Behind a robot's elbow, three motors drive three coaxial gears. Your part carries the motors and closes the grease room. 400 a year. Datum: the elbow's rear face and the gears' axis; positions are (left, up), depths backward.

Elbow: M6 threads, 16 deep, at (14, 74), (72, −26), (52, −56), (−52, −56), (−69, −20); 8 mm dowels, 10 proud, at (64, −42), (−62, −38); opening 122 mm in a round face of 180 mm.

Motors: 55 mm off the axis at 270°, 30° and 132°, flanges at 62 deep. Each is 80 square, 2.9 kg, with a 70 mm pilot 5 long, an O-ring and four M5 on 90 mm. Pinions are up to 55 mm across. The gears are 70 across at most; their shaft ends at 49 deep.

A cable plate needs four M5 on a flat at 78 right: −6 and 18 up, 14 and 38 deep. A conduit clamp needs two M5 on the left side: 47 up, 38 deep; −3 up, 24 deep.

The gears' play depends on three centre distances of 55 mm. I mill the case from one block of 6061, so all three pilots and the dowel holes can be cut from one datum. At 400 a year that is simpler than a casting that would be milled nearly all over.

The block is 62 mm deep, as the motors' flanges ask. The gear room is 84 mm across and leaves a 12 mm floor, 1 mm behind the shaft's end. Three 60 mm bores clear the pinions by 2.5 mm or more. The motors' M5 threads stop at 8.5 mm, so grease can't follow them. Flange sealant closes the joint with the elbow, whose face leaves it a land of 5 mm at the narrowest, outside the pinions' bores.

One dowel has a round hole. The other has a slot that points at the first, so their distance needn't be held closely. The five M6 heads are sunk 24 mm, which keeps the screws to 50 mm.

The outline just covers the motors' flanges, with flats at 78 and 89 mm for cable plate and clamp. Two M8 × 1 threads serve as grease inlet and outlet.

The part in build123d (millimetres):

```python
"""Gear case. Holds the three wrist motors behind the elbow; drawn about the gears' axis (axis 4), which is its Z and points forward. X is left and Y up; the elbow's rear face is at z = -20."""

import math
from collections import namedtuple
from build123d import *

LEAD_IN = 0.5
CLEARANCE = {3: 3.4, 4: 4.5, 5: 5.5, 6: 6.6, 8: 9, 10: 11, 12: 13.5, 20: 22}
COUNTERBORE = {4: 8, 5: 10, 6: 11, 8: 15, 10: 18, 12: 20, 20: 36}
Key = namedtuple("Key", "w h length sunk")  # DIN 6885 A
DOWEL_D, DOWEL_L = 8, 20  # ISO 2338
SLOT_FLOAT, SLOT_PLAY = 1, 0.02  # a dowel that only clocks a piece stands in a slot that points at the pilot or the other dowel: its room along and across
PLUG_M = 8


class Ring(namedtuple("Ring", "m pcd count start skip", defaults=(0, ()))):
    """A bolt circle: thread, pitch circle, places, first angle and the places left out."""

    @property
    def points(self):
        return [polar(self.pcd / 2, self.start + 360 * k / self.count) for k in range(self.count) if k not in self.skip]


def polar(r, angle):
    return r * math.cos(math.radians(angle)), r * math.sin(math.radians(angle))


def grid(a, b):
    return [(u, v) for u in a for v in b]


Motor = namedtuple("Motor", "name frame length flange pilot bolts shaft_d shaft_l key key_z plug_d kg")
WRIST_MOTOR = Motor("AC servo motor 80 frame, 400 V 750 W, 1.6 N m at 4500 rpm, 6000 rpm top, 24 V brake 3.2 N m, absolute encoder, long shaft, shaft seal", 80, 138, 9, 70, Ring(5, 90, 4, 45), 14, 60, Key(5, 5, 16, 3), 19, 18, 2.9)
MOTOR_PILOT_H = 5
MOTOR_THREAD = {10: 14, 8: 15, 5: 8.5}
Spur = namedtuple("Spur", "module wheel pinion")
SPUR = {1: Spur(2, 98, 22), 4: Spur(1.25, 54, 34), 5: Spur(1.25, 46, 42), 6: Spur(1.25, 46, 42)}
NECK_BACK = -20
WRIST_CENTRES = SPUR[4].module * (SPUR[4].wheel + SPUR[4].pinion) / 2
MOTOR_ANGLE = {4: 270, 5: 30, 6: 132}
CASE_BACK, CASE_FLOOR, CASE_FLAT, CASE_ROOM_R, CASE_LOBE_R = -82, -70, -78, 42, 30
CASE_OUTLINE = [(CASE_FLAT, 83, 8), (14, 92, 80), (89, 69, 8), (89, -20, 60), (68, -66, 60), (41, -95, 8), (-41, -95, 8), (CASE_FLAT, -48, 40)]
CASE_SCREWS = [(14, 74), (72, -26), (52, -56), (-52, -56), (-69, -20)]
CASE_DOWELS, CASE_PLUG, CASE_SEAT = [(64, -42), (-62, -38)], (-30, -7), -58
CASE_FAR, CASE_OUTLET = CASE_OUTLINE[2][0], (CASE_OUTLINE[5][1], 12, -62)
CASE_SIDE_SCREWS = grid((-58, -34), (-6, 18))
CLAMP_SCREWS = (-26, 26)
CLAMP_M = 5
ELBOW_CLAMP, ELBOW_CLAMP_ANGLE = (-51, 22), 15  # the conduit clamp's middle on the left side, along and above the gears' axis, and its tilt in degrees
DOWN = (Align.CENTER, Align.CENTER, Align.MAX)


def top(z, x=0, y=0):
    return Plane((x, y, z), (1, 0, 0), (0, 0, 1))


def under(z, x=0, y=0):
    """A plane that looks down; its points are (x, -y)."""
    return Plane((x, y, z), (1, 0, 0), (0, 0, -1))


def front(x, y=0, z=0):
    """A plane that looks along +X; its points are (y, z)."""
    return Plane((x, y, z), (0, 1, 0), (1, 0, 0))


def rear(x, y=0, z=0):
    """A plane that looks along -X; its points are (-y, z)."""
    return Plane((x, y, z), (0, -1, 0), (-1, 0, 0))


def right(y, x=0, z=0):
    """A plane that looks along -Y; its points are (x, z)."""
    return Plane((x, y, z), (1, 0, 0), (0, -1, 0))


def flipped(points):
    return [(u, -v) for u, v in points]


def outline(points):
    """A closed outline through corners (u, v) or (u, v, radius)."""
    edges, ends = [], []
    for k, corner in enumerate(points):
        at, before, after = (Vector(*p[:2]) for p in (corner, points[k - 1], points[(k + 1) % len(points)]))
        a, b = (before - at).normalized(), (after - at).normalized()
        if len(corner) == 2:
            ends.append((at, at))
            continue
        half = math.acos(a.dot(b)) / 2
        ends.append((at + a * (corner[2] / math.tan(half)), at + b * (corner[2] / math.tan(half))))
        edges.append(Edge.make_three_point_arc(ends[-1][0], at + (a + b).normalized() * (corner[2] / math.sin(half) - corner[2]), ends[-1][1]))
    edges += [Edge.make_line(a[1], b[0]) for a, b in zip(ends, ends[1:] + ends[:1]) if (a[1] - b[0]).length > 1e-6]
    face = Face(Wire(edges))
    return face if face.normal_at().Z > 0 else -face


def oblong(u0, u1, v0, v1, radius):
    return outline([(u0, v0, radius), (u1, v0, radius), (u1, v1, radius), (u0, v1, radius)])


def centred(size, radius, u=0, v=0):
    return oblong(u - size[0] / 2, u + size[0] / 2, v - size[1] / 2, v + size[1] / 2, radius)


def turn(points, plane=Plane.XY, mode=Mode.ADD):
    """Revolves an outline of (radius, height) about the plane's normal."""
    return revolve(plane * (Plane.XZ * outline(points)), Axis(plane.origin, plane.z_dir), mode=mode)


def holes(plane, points, d, depth, mode=Mode.SUBTRACT):
    with Locations(plane):
        with Locations(*points):
            Cylinder(d / 2, depth, align=DOWN, mode=mode)


def tapped(plane, points, m, depth=None):
    holes(plane, points, m, depth or 2 * m + 2)


def counterbored(plane, points, m, depth, room=30, d=None):
    """Clearance holes under seats that lie in the plane."""
    holes(plane, points, CLEARANCE[m], depth)
    holes(plane.offset(room), points, d or COUNTERBORE[m], room)


def bore(plane, d, depth, lead=LEAD_IN, over=0):
    """A seat with its lead-in; over clears what stands above the plane."""
    mouth = [(d / 2 + lead, over), (0, over)] if over else [(0, 0)]
    turn([(0, -depth), (d / 2, -depth), (d / 2, -lead), (d / 2 + lead, 0), *mouth], plane, Mode.SUBTRACT)


def dowel_slot(d, at, toward=(0, 0)):
    """The outline of a dowel's slot."""
    angle = math.degrees(math.atan2(at[1] - toward[1], at[0] - toward[0]))
    return Pos(*at) * Rot(0, 0, angle) * centred((d + SLOT_FLOAT, d + SLOT_PLAY), (d + SLOT_PLAY) / 2)


MOTOR_PLACES = {axis: polar(WRIST_CENTRES, angle) for axis, angle in MOTOR_ANGLE.items()}
CASE_CLAMP_SCREWS = [(ELBOW_CLAMP[1] + v, ELBOW_CLAMP[0] + u) for u, v in (polar(d, ELBOW_CLAMP_ANGLE + 90) for d in CLAMP_SCREWS)]

with BuildPart() as case:
    extrude(top(CASE_BACK) * outline(CASE_OUTLINE), NECK_BACK - CASE_BACK)
    holes(top(NECK_BACK), [(0, 0)], 2 * CASE_ROOM_R, NECK_BACK - CASE_FLOOR)
    holes(top(NECK_BACK), MOTOR_PLACES.values(), 2 * CASE_LOBE_R, NECK_BACK - CASE_BACK)
    for place in MOTOR_PLACES.values():
        bore(under(CASE_BACK, *place), WRIST_MOTOR.pilot, MOTOR_PILOT_H + 1)
        tapped(under(CASE_BACK, *place), WRIST_MOTOR.bolts.points, WRIST_MOTOR.bolts.m, MOTOR_THREAD[WRIST_MOTOR.bolts.m])
    counterbored(under(CASE_SEAT), flipped(CASE_SCREWS), 6, NECK_BACK - CASE_SEAT)
    holes(top(NECK_BACK), CASE_DOWELS[:1], DOWEL_D, DOWEL_L / 2 + 1)
    extrude(top(NECK_BACK) * dowel_slot(DOWEL_D, CASE_DOWELS[1], CASE_DOWELS[0]), -DOWEL_L / 2 - 1, mode=Mode.SUBTRACT)
    tapped(top(CASE_FLOOR), [CASE_PLUG], PLUG_M, CASE_FLOOR - CASE_BACK)
    tapped(right(*CASE_OUTLET), [(0, 0)], PLUG_M, CASE_LOBE_R)
    tapped(front(CASE_FAR), CASE_CLAMP_SCREWS, CLAMP_M)
    tapped(rear(CASE_FLAT), [(-v, z) for z, v in CASE_SIDE_SCREWS], 5, 9)

result = case.part
```
